Inside a small plywood box that rocks 35° each way about a lengthwise axis, a lever must pass the push and pull of a ball link into the box. The load is greatest at full tilt: 140 N at one end, where the link's top leans 25° from the box's upright, away from the lever's side wall, and 120 N at the other, where it leans 45° towards that wall. From the axis at mid-length, the box's side wall has its inner face 18 mm to the side, the top's underside is 11 mm up and the rear end's inner face is 18 mm back. The ball is 6 mm wide, with its rear face 3 mm ahead of mid-length, and sits on a lengthwise M3 screw 11 mm towards that wall and 3 mm below the axis; another M3 screw comes through the wall at mid-length, 2 mm above the axis. Under the top lie 7 mm washers, centred as near as 6.7 mm to mid-length and up to 8.8 mm to the side. One is needed, for dry use.

Both screws need threads that last under a reversing load, so I choose aluminium 6061-T6. A piece 20.8 mm long is sawn from 20 × 12 mm bar and milled to an L, then drilled and tapped.

The lug is 6 mm thick and centred on mid-length. Its faces lie 3 mm off the middle and the nearest washer begins at 3.2 mm, so a thicker lug would foul it. The ball's screw gets the full 6 mm of thread.

The foot is 3 mm thick and lies in the corner of wall, top and rear end, where epoxy holds it on 20 × 20.8 mm of wall. The wall's screw clamps it as well. Shear, twist and peel from 140 N, leaning 25°, add up to about 2.6 MPa on that glue.

The two tapped holes cross at different heights, with 2 mm of metal between them. A 1 mm radius eases the inside corner.

CAD program (FreeCAD, mm):

```python
"""Tilt lever. Its foot lies in the corner of the cradle's wall, top and rear end, epoxied and screwed on the bench; the link's 140 N at stall put 2.6 MPa on the glue.

The cradle is the plywood box. The origin lies on its wall's inner face, level with the axis and 3 mm ahead of mid-length; x runs away from the wall, y up and z to the rear.
"""

import FreeCAD as App
import Part
from FreeCAD import Vector

PLY = 3
PLAY = 0.1  # on each side of a tab or slot, for the glue
TAP_DRILL = 2.5
TAP_ROOM = 1.5
CRADLE_LENGTH = 42
CRADLE_HALF = 21
CRADLE_TOP = 17
CRANK = (11, -3)  # ball from the cradle's axis, towards the wall and up
LEVER_DEPTH, LEVER_HEIGHT, LEVER_LUG, LEVER_FOOT, LEVER_ROOT_R = 12, 20, 6, 3, 1  # from 20 x 12 bar
LEVER_SCREW_W = 2
LEVER_THREAD = 6.5
SCREW_D = 3
LEVER_TOP, LEVER_LENGTH = CRADLE_TOP - 2 * PLY, (CRADLE_LENGTH + LEVER_LUG) / 2 - PLY - 2 * PLAY
LEVER_BALL = (CRADLE_HALF - PLY - CRANK[0], CRANK[1])

bottom = LEVER_TOP - LEVER_HEIGHT
lever = Part.makeBox(LEVER_DEPTH, LEVER_HEIGHT, LEVER_LENGTH, Vector(0, bottom, 0))
lever = lever.cut(Part.makeBox(LEVER_DEPTH, LEVER_HEIGHT, LEVER_LENGTH, Vector(LEVER_FOOT, bottom, LEVER_LUG)))

root = Vector(LEVER_FOOT, LEVER_TOP - LEVER_HEIGHT / 2, LEVER_LUG)
lever = lever.makeFillet(LEVER_ROOT_R, [e for e in lever.Edges if e.CenterOfMass.distanceToPoint(root) < 1e-4])

screw = Vector(0, LEVER_SCREW_W, LEVER_LUG / 2)
lever = lever.cut(Part.makeCylinder(SCREW_D / 2, LEVER_THREAD, screw, Vector(1, 0, 0)))  # M3, for the screw through the cradle's wall
lever = lever.cut(Part.makeCylinder(TAP_DRILL / 2, LEVER_THREAD + TAP_ROOM, screw, Vector(1, 0, 0)))
lever = lever.cut(Part.makeCylinder(SCREW_D / 2, LEVER_LUG + 2, Vector(*LEVER_BALL, -1)))  # M3, for the link's ball

result = lever
Part.show(result)
```
